We are making a kettle's whistle from two pierced plates. The lid is the upper one; this part is the lower and hangs beneath it. All steam must pass its holes, cross the gap as jets and strike the lid's holes in line.

Datum is the lid's flat underside and its centre. The lid has a 4.5 mm hole for the screw at its centre, four 6.5 mm holes at 11 mm radius, and two opposite slots midway between holes, 4.5 mm long and 1.4 mm wide, centred at 17.55 mm radius. The lid is 0.4 mm thick. A spacer, 10 mm across and 8 mm long, sets the gap. A 4 mm screw with a 7.6 mm washer clamps the part from below.

Steam flow is up to 1.5 L/s. One plate may cost at most 120 Pa, or water is driven from the spout. Constant steam and scale; 200,000 a year.

Steam must have no way round the holes, so the lower plate is the floor of a closed cup whose rim meets the lid. It is 304 stainless, 0.8 mm thick, blanked, drawn and pierced.

The cup is 18 mm in radius and 8 mm deep inside, the same as the spacer. Rim and spacer therefore reach the lid together and the stack clamps solid.

The four holes repeat the lid's: 6.5 mm at 11 mm radius, 133 mm² in all. At 1.5 L/s, with a flow coefficient of 0.62, the steam passes at about 18 m/s and drops about 99 Pa, within the limit. How loud it sounds has to be tested.

The trim leaves two tabs on the rim, 4 mm wide and 1.2 mm high. They stand through the lid's slots, so the cup can't turn as the screw is tightened and the jets stay in line. The slots open by about 0.3 mm outside the cup's wall, 2.7 mm² in all, so 2 to 3% of the steam still slips past the holes. That misses the need, which is all of it. The tabs and the lid's slots must go: pins in the assembly fixture, standing up through the holes of cup and lid, can keep the jets in line until the screw is tight, and the clamped stack holds them from then on. The screw's hole is 4.5 mm.

The model, in OpenSCAD:

```openscad
/* Whistle cup, rim up. Z = 0 is the underside of its floor; the lid's flat underside lies at z = 8.8. */

$fn = 96;

JETS = 4;  // 133 mm2 in all, for up to 1.5 L/s of steam
JET_D = 6.5;
JET_R = 11;
SLEEVE_L = 8;
CUP_R = 18;
CUP_T = 0.8;
CUP_H = SLEEVE_L + CUP_T;
TAB_W = 4;  // two tabs of the cup stand in slots of the lid and keep the jets in line
TAB_H = 1.2;
CUP_BEND = 2.5;
KNOB_HOLE = 4.5;

eps = 0.01;

function arc(c, r, a0, a1, n = 24) =
    [for (i = [0:n]) let (a = a0 + (a1 - a0) * i / n) c + r * [cos(a), sin(a)]];

// The screw's hole and the jets, alike in cup and lid.
module whistle_holes() {
    translate([0, 0, -eps])
        linear_extrude(CUP_T + 2 * eps) {
            circle(d = KNOB_HOLE);
            for (i = [0:JETS - 1])
                rotate(180 / JETS + i * 360 / JETS)
                    translate([JET_R, 0])
                        circle(d = JET_D);
        }
}

module cup() {
    bend_centre = [CUP_R - CUP_BEND, CUP_BEND];
    difference() {
        rotate_extrude()
            polygon(concat(
                [[0, 0]],
                arc(bend_centre, CUP_BEND, -90, 0),
                [[CUP_R, CUP_H + TAB_H], [CUP_R - CUP_T, CUP_H + TAB_H]],
                arc(bend_centre, CUP_BEND - CUP_T, 0, -90),
                [[0, CUP_T]]
            ));
        whistle_holes();
    }
}

// the rim is lowered on both sides of the tabs
module rim_cut() {
    for (side = [1, -1])
        translate([0, side * (TAB_W + CUP_R) / 2, CUP_H])
            linear_extrude(TAB_H + eps)
                square([3 * CUP_R, CUP_R], center = true);
}

difference() {
    cup();
    rim_cut();
}
```
